A welding robot carries its wire spool beside the turret. We need the support between the turret and the spool's axle.

Datum: the middle of a milled pad's four M8 threads; x forward, z up, in mm.

- The threads are at x ±14, z ±14. The pad reaches 27 to front and rear and 25 up.
- The axle's end sits flat on the support at x -79, z 216, held by one M10 screw from behind.
- A guard bracket is clamped between support and axle. An M6 screw, 30 from the axle's centre at x -104, z 232, keeps it from turning.
- Spool, axle and guard weigh 20 kg. Their centre of mass is 107 out from the pad's face.
- The turret's starts and stops add up to 1 g sideways.

400 robots a year, one each.

Pad and axle seat face the same way, so a flat plate can join them without a bend or a weld. I cut it by laser from 10 mm S235, and it is tapped, tumbled and painted.

The outline is a 54 mm wide column that rises from the pad and then leans back to the axle, growing wider there. Four 9 mm holes take the M8 screws and an 11 mm hole the M10. The guard's M6 screw has a thread in the plate, so it needs no nut.

The weakest section runs through the upper M8 holes, where 36 mm of width is left. Weight gives 196 N × 107 mm = 21 N m, and 1 g sideways adds 196 × 202 = 40 N m. Together that is 61,000 / 600 = 101 MPa against 235. At 6 mm thick it would be about 280 MPa and yield.

The model, in build123d:

```python
"""Spool post, drawn flat: x forward, y up, z toward the pad. The middle of the pad's four threads is at x -61, y 214."""

import math
from build123d import *

X, Y, Z = Vector(1, 0, 0), Vector(0, 1, 0), Vector(0, 0, 1)
CLEAR = {3: 3.4, 4: 4.5, 5: 5.5, 6: 6.6, 8: 9, 10: 11, 12: 13.5}
POST_SCREWS = [(x, z) for x in (-47, -75) for z in (200, 228)]
SPOOL_AT = (-140, 430)
POST_SHEET = 10
OUTLET_ANGLE = 147


def polar(r, angle):
    return r * math.cos(math.radians(angle)), r * math.sin(math.radians(angle))


def across(axis):
    """The two axes in which outlines across this one are given: (y, z), (x, z) or (x, y)."""
    return (Y, Z) if abs(axis.X) > 0.5 else (X, Z) if abs(axis.Y) > 0.5 else (X, Y)


def spots(axis, level, points):
    u, v = across(axis)
    return [u * p[0] + v * p[1] + Vector(*map(abs, axis)) * level for p in points]


def loop(points, radii):
    """A closed line through the points, each corner rounded by its radius."""
    corners = []
    for k, (p, r) in enumerate(zip(points, radii)):
        a, b = (points[k - 1] - p).normalized(), (points[(k + 1) % len(points)] - p).normalized()
        half = math.radians(a.get_angle(b)) / 2
        corners.append((p + a * (r / math.tan(half)), p + (a + b).normalized() * (r / math.sin(half) - r), p + b * (r / math.tan(half))) if r else (p,))
    edges = []
    for corner, following in zip(corners, corners[1:] + corners[:1]):
        if len(corner) == 3:
            edges.append(Edge.make_three_point_arc(*corner))
        if (following[0] - corner[-1]).length > 1e-5:
            edges.append(Edge.make_line(corner[-1], following[0]))
    return Wire(edges)


def outline(axis, level, points):
    """Corners are (u, v) or (u, v, radius)."""
    return loop(spots(axis, level, points), [p[2] if len(p) > 2 else 0 for p in points])


def oblong(u0, u1, v0, v1, r=0):
    return [(u0, v0, r), (u1, v0, r), (u1, v1, r), (u0, v1, r)]


K_FACTOR = 0.38


def folded(flat, bends, t):
    """The flat folded along lines of constant x; what lies before the first bend stays on z = 0."""
    box, place, start, parts = flat.bounding_box(), Location(), None, []
    strip = lambda a, b: (flat & Face(outline(Z, 0, oblong(a, b, box.min.Y - 1, box.max.Y + 1)))).faces()
    for middle, angle in bends:
        half = math.radians(abs(angle)) * t * (1 + K_FACTOR) / 2
        parts += [Solid.extrude(f, Z * t).moved(place) for f in strip(box.min.X - 1 if start is None else start, middle - half)]
        hinge = Axis((middle - half, 0, 2 * t if angle > 0 else -t), -Y if angle > 0 else Y)
        for f in strip(middle - half, middle + half):
            ends = f.bounding_box()
            parts.append(Solid.revolve(Face(outline(X, middle - half, oblong(ends.min.Y, ends.max.Y, 0, t))), abs(angle), hinge).moved(place))
        place, start = place * Pos(hinge.position) * Rot(0, -angle, 0) * Pos(-hinge.position) * Pos(-2 * half, 0, 0), middle + half
    parts += [Solid.extrude(f, Z * t).moved(place) for f in strip(box.min.X - 1 if start is None else start, box.max.X + 1)]
    return parts[0].fuse(*parts[1:]) if bends else parts[0]


def blank(points, holes=(), windows=()):
    """A flat with round holes (points, diameter) and windows (outlines)."""
    rounds = [Wire.make_circle(d / 2, Plane(origin=(*p, 0))) for places, d in holes for p in places]
    return Face(outline(Z, 0, points), rounds + [outline(Z, 0, w) for w in windows])


def sheet_piece(flat, bends, t):
    with BuildPart() as piece:
        add(folded(flat, bends, t))
    return piece.part


def moved(points, by):
    return [(p[0] + by[0], p[1] + by[1], *p[2:]) for p in points]


BRACKET_PIN = 30


def flat_spool_post():
    shape = [(-88, 187, 4), (-34, 187, 4), (-34, 412, 20), (-150, 478, 30), (-196, 462, 20), (-186, 404, 30), (-88, 372, 30)]
    return shape, [(POST_SCREWS, CLEAR[8]), ([SPOOL_AT], CLEAR[10]), (moved([polar(BRACKET_PIN, OUTLET_ANGLE)], SPOOL_AT), 6)], [], [], POST_SHEET


flat = flat_spool_post

points, holes, windows, bends, t = flat()

result = sheet_piece(blank(points, holes, windows), bends, t)
```
